- Job: a short upright in the camera bay of a robot that hangs on an overhead wire. It joins an arm of the upper frame to a foot that holds a camera shelf.
- Above: the arm, a 20 mm wide box section. Its underside is the datum, and its end is flush with the leg's outer face. A cross bar 20 mm wide butts against one side of the arm, right over the leg's edge, with its underside on the datum too.
- Below: the foot, a solid bar 20 mm wide. Its top lies 42 mm under the datum, and its end is flush with the arm's.
- Arm and foot are aluminium and close the leg's ends completely.
- Load: half of a 6 N camera shelf, centred 43 mm to the side of the leg's axis.
- Outdoors, in rain. 40 a year.

The load is tiny: 3 N × 43 mm is 0.13 N m, which a 20 × 20 × 2 box section carries at under 0.2 MPa. Strength therefore doesn't choose the section; the joints do. At 20 mm square the leg is as wide as the arm and the foot, so three of its faces run flush with theirs and the welder has a plain seam all round: flat on those three, save at the top on the cross bar's side, where it is a fillet in the corner under the bar, and a fillet at both ends of the fourth, where arm and foot run on.

It is 6063-T6 stock, sawn square to 42 mm. There is nothing to bend or mill.

The last weld would shut hot air inside, which blows through the molten seam. One 4 mm hole at mid-height, through a single wall, lets it out. Left open, it can't drain the leg: rain that enters by the hole stands up to 19 mm deep on the foot. So the hole is plugged with sealant once the welds are cold. The leg then has no drain at all, so the seams at both ends must be watertight too.

CAD program (build123d, mm):

```python
"""Bay leg. z = 0 is the foot's top, and the datum, the arm's underside, is at z = 42; the outer face is toward +Y."""

from build123d import *

Y = Vector(0, 1, 0)
CUT = Mode.SUBTRACT
VENT = 4
RAIL_W, RAIL_H, WALL = 20, 25, 2
RAIL_TOP = 445
RAIL_UNDER = RAIL_TOP - RAIL_H
BAY_FOOT = 363
FOOT_H = 15


def box_section(w, h, plane):
    with BuildSketch(plane) as sketch:
        Rectangle(w, h)
        Rectangle(w - 2 * WALL, h - 2 * WALL, mode=CUT)
    return sketch.sketch


def rod(d, start, way, length, mode=Mode.ADD):
    with Locations(Plane(start, z_dir=way)):
        Cylinder(d / 2, length, align=(Align.CENTER, Align.CENTER, Align.MIN), mode=mode)


def hole(d, mouth, into, depth):
    rod(d, mouth, into, depth, CUT)


high = RAIL_UNDER - BAY_FOOT - FOOT_H
with BuildPart() as part:
    extrude(box_section(RAIL_W, RAIL_W, Plane.XY), high)
    hole(VENT, (0, 0, high / 2), -Y, RAIL_W)  # for the welding only: plugged with sealant once the welds are cold

result = part.part
```
